We need the turning foot of a camera mast, two a year. z = 0 is the top of the fixed flange below it.

From the bottom up:
- drive pin with a slipping ring, 11 mm outside, z -9.5 to -4.5;
- ring magnet, bore 16, 3 thick, from z -9.5;
- a fixed 2 mm stop pin at z -2.5, at the right rear, 45 degrees from straight back, its tip 11.5 from the axis, to limit the swing to 170 degrees each way; the room there is 28 across;
- bearings of bore 20 at z 6 to 13 and 19 to 26, pushed up by a spring;
- a fixed neck, bore 24, z 26.5 to 37, to be sealed;
- the mast: an 18 mm tube whose end plug stands at z 44, with M3 threads facing rearward at z 52 and 66.

Load: 35 N sideways at z 431; drive torque 1.15 N m. Outdoors, dusty.

All the seats belong on one axis, so the spindle is turned from one bar. The seal's neck and the top are open to the weather, hence 303 stainless.

The 20 mm journal is solid between the drive bore and the mast's socket. At the upper bearing it bends with 35 x 0.405 = 14 N m, only 18 MPa. A shoulder at z 26 rests on the upper bearing, and a retaining ring under the lower one holds the set together. The neck is 23.7, with a groove for a 21.5 x 1.5 O-ring near its top.

A 2 mm dowel pressed into the journal reaches 13.5 from the axis and meets the fixed pin.

The mast stands 30 mm deep in an 18.1 socket. Outside, four flutes cut the 30 mm top down to a 24 mm core and save weight. The ribs between them leave depth for two countersunk screws.

CAD program (OpenSCAD, mm):

```openscad
// Pan spindle. Here z = 0 lies 260 mm below the top of the fixed flange.

$fn = 96;

eps = 0.01;
LEAD = 0.3;  // lead-in chamfer of seats and shaft ends
SLIP = 0.04;
TIGHT = 0.02;  // a seat is so much under a bearing or a dowel that is pressed in
CLEAR_M3 = 3.4;
STOP_PIN = [2, 10];  // ISO 8734 dowel of the pan stops: across, long
PAN_BEARING = [20, 32, 7];
PAN_FACE = 233;
PAN_BEARING_Z = [266, 279];
PAN_SEAL = [21.5, 1.5];
PAN_SEAL_Z = 295.3;
PAN_MAGNET = [16, 20, 3];
PAN_STOP_Z = 257.5;
PAN_STOP_ANGLE = 135;
PAN_STOP_OUT = 13.5;
PAN_CLIP = [19, 23, 1.2];  // lugless ring in a DIN 471 groove: groove, outside, thickness
SLEEVE_TOP = 297;
PAN_NECK_D = 24;
SPINDLE_TOP = 334;
SPINDLE_CORE_D = 24;
SPINDLE_RIB_D = 30;
FLUTE_W = 11;
FLUTE_ANGLE = 24;
MAST_FOOT = 304;
MAST_SCREWS_Z = [312, 326];
MAST_SOCKET_D = 18.1;
CLUTCH_RING = [9.5, 11, 4];
TILT_FACE = 27;
ARM_RECESS = [13, 1];
ARM_IN = 43.5;
ARM_T = 6;

CLUTCH_SHOULDER = ARM_IN + ARM_RECESS[1] - TILT_FACE;
CLUTCH_END = ARM_IN + ARM_T - TILT_FACE;
PAN_SHOULDER = PAN_BEARING_Z[1] + PAN_BEARING[2];
SPINDLE_FOOT = PAN_FACE + CLUTCH_SHOULDER;
SPINDLE_BORE_END = PAN_FACE + CLUTCH_END + 0.3;
SPINDLE_STOP_DEPTH = STOP_PIN[1] - PAN_STOP_OUT + PAN_BEARING[0] / 2;


function polar(r, angle) = [r * cos(angle), r * sin(angle)];

// Points of an arc, without its last one.
function arc(centre, r, from, to) =
    let (n = ceil($fn * abs(to - from) / 360))
    [for (i = [0 : n - 1]) centre + polar(r, from + (to - from) * i / n)];

function xy(p) = [p[0], p[1]];

// The point on the way from p to q, at a distance d from p.
function toward(p, q, d) = p + (q - p) * d / norm(q - p);

function chamfered(profile) =
    let (n = len(profile))
    [for (i = [0 : n - 1])
        let (p = profile[i], before = profile[(i + n - 1) % n], after = profile[(i + 1) % n])
        each len(p) > 2
            ? [toward(xy(p), xy(before), p[2]), toward(xy(p), xy(after), p[2])]
            : [p]];

// Corners, from below, of the groove for an O-ring of 1.5 cord.
function seal_groove(r, groove_d, z) =
    [[r, z - 1], [groove_d / 2, z - 1], [groove_d / 2, z + 1], [r, z + 1]];

function pan_spindle_profile() =
    let (
        journal = PAN_BEARING[0] / 2,
        groove = PAN_CLIP[0] / 2,
        clip = PAN_BEARING_Z[0],
        top_r = SPINDLE_RIB_D / 2,
        neck = PAN_NECK_D / 2 - 0.15,
        nose = (PAN_MAGNET[0] - SLIP) / 2,
        bore = CLUTCH_RING[1] / 2
    )
    [
        [0, SPINDLE_BORE_END],
        [bore, SPINDLE_BORE_END],
        [bore, SPINDLE_FOOT, LEAD],
        [nose, SPINDLE_FOOT, LEAD],
        [nose, SPINDLE_FOOT + PAN_MAGNET[2]],
        [journal, SPINDLE_FOOT + PAN_MAGNET[2], LEAD],
        [journal, clip - 1.3],
        [groove, clip - 1.3],
        [groove, clip],
        [journal, clip],
        [journal, PAN_SHOULDER],
        [neck, PAN_SHOULDER, LEAD],
        each seal_groove(neck, PAN_SEAL[0], PAN_SEAL_Z),
        [neck, SLEEVE_TOP + 0.5],
        [top_r, SLEEVE_TOP + 0.5],
        [top_r, SPINDLE_TOP],
        [MAST_SOCKET_D / 2, SPINDLE_TOP, 0.5],
        [MAST_SOCKET_D / 2, MAST_FOOT],
        [0, MAST_FOOT]
    ];


// Revolves a half section of [radius, z] about z; a third number chamfers that corner.
module turn(profile) {
    rotate_extrude() polygon(chamfered(profile));
}

// The place of a hole; its z points outward from the axis.
module radial(r, z, angle) {
    rotate([0, 0, angle]) translate([r, 0, z]) rotate([0, 90, 0]) children();
}

module drill(d, depth) {
    translate([0, 0, -depth]) cylinder(d = d, h = depth + eps);
}

module countersink(d, mouth) {
    depth = (mouth - d) / 2;
    translate([0, 0, -depth])
        cylinder(r1 = d / 2, r2 = mouth / 2 + eps, h = depth + eps);
}

// For ISO 10642 countersunk screws.
module sunk_hole(size, clear, depth) {
    drill(clear, depth);
    countersink(clear, 2.24 * size);
}

module flute() {
    r = (SPINDLE_CORE_D + FLUTE_W) / 2;
    w = FLUTE_W / 2;
    a = FLUTE_ANGLE / 2;
    polygon(concat(
        arc([0, 0], r - w, a, -a),
        arc(polar(r, -a), w, 180 - a, 360 - a),
        arc([0, 0], r + w, -a, a),
        arc(polar(r, a), w, a, 180 + a)
    ));
}


difference() {
    turn(pan_spindle_profile());

    translate([0, 0, SLEEVE_TOP + 0.5 - eps])
        linear_extrude(SPINDLE_TOP - SLEEVE_TOP + eps) {
            difference() {
                circle(SPINDLE_RIB_D);
                square(SPINDLE_RIB_D - 2, center = true);
            }
            for (angle = [45 : 90 : 315])  // four flutes leave four ribs
                rotate(angle) flute();
        }

    for (z = MAST_SCREWS_Z)
        radial(SPINDLE_RIB_D / 2 - 1, z, 90) sunk_hole(3, CLEAR_M3, 7);

    radial(PAN_BEARING[0] / 2, PAN_STOP_Z, PAN_STOP_ANGLE + 180)
        drill(STOP_PIN[0] - TIGHT, SPINDLE_STOP_DEPTH + 1);
}
```
